A micrometer head with 25 mm of range needs a fixed body that guides its spindle, carries its scale and lets thread wear be taken up. With distances measured back from the body's front face, a split clamp grips a 9.5 h6 stem as far as 13.5 mm; a bronze bush, 7.02 mm across and 10 mm long, is pressed in at the front; a scale sleeve with an 11 mm bore slides on from the front, its 1 mm lip, with a 9.6 mm hole, lying from 19 to 20 mm; a 12 mm adjusting ring with an M9 x 0.5 thread lies from 52 to 58.5 mm, its last 2 mm a cone from 8.2 to 7.4 mm; and the thimble's hub comes as near as 59 mm. The spindle has an M6 x 0.5 thread and can thrust with 520 N; heads are built at 400 a year for dry laboratory air and alcohol wiping.

Bush and nut must share one axis, or the spindle binds. Stem, bush seat and nut are therefore cut in one chucking from free-cutting 11SMnPb30, which takes a clean fine thread. Satin chrome protects it from rust.

The nut runs from 43 to 58.5 mm. With the bush at the front, it supports the spindle at two places 33 mm apart, and a 6.8 mm bore between them clears the thread.

Two crossed slits, 0.5 mm wide and 13 mm long, divide the nut into four fingers. The ring's cone closes them: one 0.5 mm turn moves each tip in by 0.1 mm. At the slits about 22 mm² of steel remains, so 520 N gives 23 MPa.

The 9.5 mm stem passes through the sleeve's 9.6 mm hole. The sleeve's lip then stops on a shoulder at 20 mm, which fixes the scale's position. The 8.8 mm neck before it lets the grinding wheel run off the stem.

CAD program (CadQuery, mm):

```python
"""Barrel. Stem, sleeve seat and M6 x 0.5 nut. The adjusting ring runs on M9 x 0.5, and its cone closes the nut's four fingers."""

import cadquery as cq

BOND = 0.05
EDGE = 0.25
STEM_D = 9.5
STEM_L = 19
STEM_PLAY = 0.01
NECK_L = 1.5
NECK_D = 8.8
SEAT_D, SLEEVE_LIP = 11, 1  # the sleeve's lip stops on the shoulder of its seat
BARREL_L, BARREL_BORE, NUT_FROM, NUT_SLIT, NUT_SLIT_L = 58.5, 6.8, 43, 0.5, 13
SEAT_END, RING_FROM, RING_TO = 44, 50, 55
RING_THREAD = 9
NOSE_L = 2
NOSE_D = (8.2, 7.4)
BUSH_D = 7
BUSH_L = 10
SCREW_D = 6


def turned(*points):
    """A solid of revolution about z from (diameter, z) points."""
    profile = cq.Workplane("XZ").polyline([(d / 2, z) for d, z in points]).close()
    return profile.revolve(360, (0, 0, 0), (0, 1, 0))


stem, seat, shoulder, nose = STEM_D - STEM_PLAY, SEAT_D - BOND, STEM_L + SLEEVE_LIP, BARREL_L - NOSE_L
barrel = turned((BUSH_D, 0), (stem - 2 * EDGE, 0), (stem, EDGE), (stem, STEM_L - NECK_L), (NECK_D, STEM_L - NECK_L),
                (NECK_D, shoulder), (seat - 2 * EDGE, shoulder), (seat, shoulder + EDGE),
                (seat, SEAT_END - 1), (SEAT_D - 0.5, SEAT_END), (NOSE_D[0], SEAT_END),
                (NOSE_D[0], RING_FROM), (RING_THREAD, RING_FROM), (RING_THREAD, RING_TO),
                (NOSE_D[0], RING_TO + 0.4), (NOSE_D[0], nose), (NOSE_D[1], BARREL_L), (SCREW_D, BARREL_L), (SCREW_D, NUT_FROM),
                (BARREL_BORE, NUT_FROM), (BARREL_BORE, BUSH_L + 1), (BUSH_D, BUSH_L + 1))

slit = (
    cq.Workplane("XY")
    .workplane(offset=BARREL_L - NUT_SLIT_L)
    .box(NUT_SLIT, SEAT_D, NUT_SLIT_L, centered=(True, True, False))
)

result = barrel.cut(slit).cut(slit.rotate((0, 0, 0), (0, 0, 1), 90))
```
